On a pedal trainer's 20 mm shaft, something must hold the crank at the right distance from the bearing and turn with both. Measure outward from the outer face of the bearing's inner ring, which is 27 mm across. The crank's flat inner face lies at 15.5 mm, and the round part of the shaft ends at 14.5 mm. The fixed bearing hub has a 36 mm opening and ends at 1.5 mm. A plastic cover with a 31 mm hole has its outer face at 4 mm. An end screw squeezes the stack with up to 15 kN, and a 400 N foot load acts 115 mm outside the crank's inner face. Drips run down the cover. 3,000 a year, two per machine.

The sleeve carries the clamping force from crank to bearing, so its two end faces matter most. I turn it from free-cutting bright bar, in one piece with a step, and zinc-plate it.

The bore is 20.2 mm, to slide freely over the shaft. At 15.5 mm long it stands 1 mm past the round part of the shaft, so the crank seats on the sleeve.

The inner end is a 26 mm neck, which presses only on the inner ring and clears hub and cover. Its chamfered end has about 170 mm² of face: 15 kN gives 88 MPa. The foot load acts 130 mm outside this end, and its 52 Nm would add about 59 MPa if the neck took it all, still well below the bar's yield.

Outside the cover the sleeve widens to 32 mm. That gives the crank a broader seat. It overlaps the 31 mm hole by only 0.5 mm a side and doesn't keep drips out: water that runs down the cover passes behind it into the hole. So before this is made, I ask the cover's designer for a raised rib round the top half of the hole, 2 mm high, 1.2 mm thick and 36 mm across inside, to lead the water past. The cover doesn't have this rib yet, and until it does, drips get in. The sleeve's wide part starts 1.5 mm off the cover and clears the rib by 2 mm all round, so it doesn't rub.

CAD program (OpenSCAD, mm):

```openscad
// Crank sleeve. Z points outward, and the outer face of the bearing's inner ring lies at Z = 23.

$fn = 96;

B6004 = [20, 42, 12, 27];
LEAD_IN = 0.5;
DISC_H = 27;
HUB_FACE = 11;
LEG_CRANK_Z = 38.5;
SLEEVE_NECK = 26;
SLEEVE_D = 32;  // the wide part leaves room for the drip rib that the cover still needs, 36 across

HUB_SEAT = HUB_FACE + B6004[2];

bore = B6004[0] / 2 + 0.1;
shoulder = DISC_H + 1.5;

rotate_extrude()
    polygon([
        [bore, HUB_SEAT],
        [SLEEVE_NECK / 2 - LEAD_IN, HUB_SEAT],
        [SLEEVE_NECK / 2, HUB_SEAT + LEAD_IN],
        [SLEEVE_NECK / 2, shoulder],
        [SLEEVE_D / 2 - LEAD_IN, shoulder],
        [SLEEVE_D / 2, shoulder + LEAD_IN],
        [SLEEVE_D / 2, LEG_CRANK_Z - LEAD_IN],
        [SLEEVE_D / 2 - LEAD_IN, LEG_CRANK_Z],
        [bore, LEG_CRANK_Z]
    ]);
```
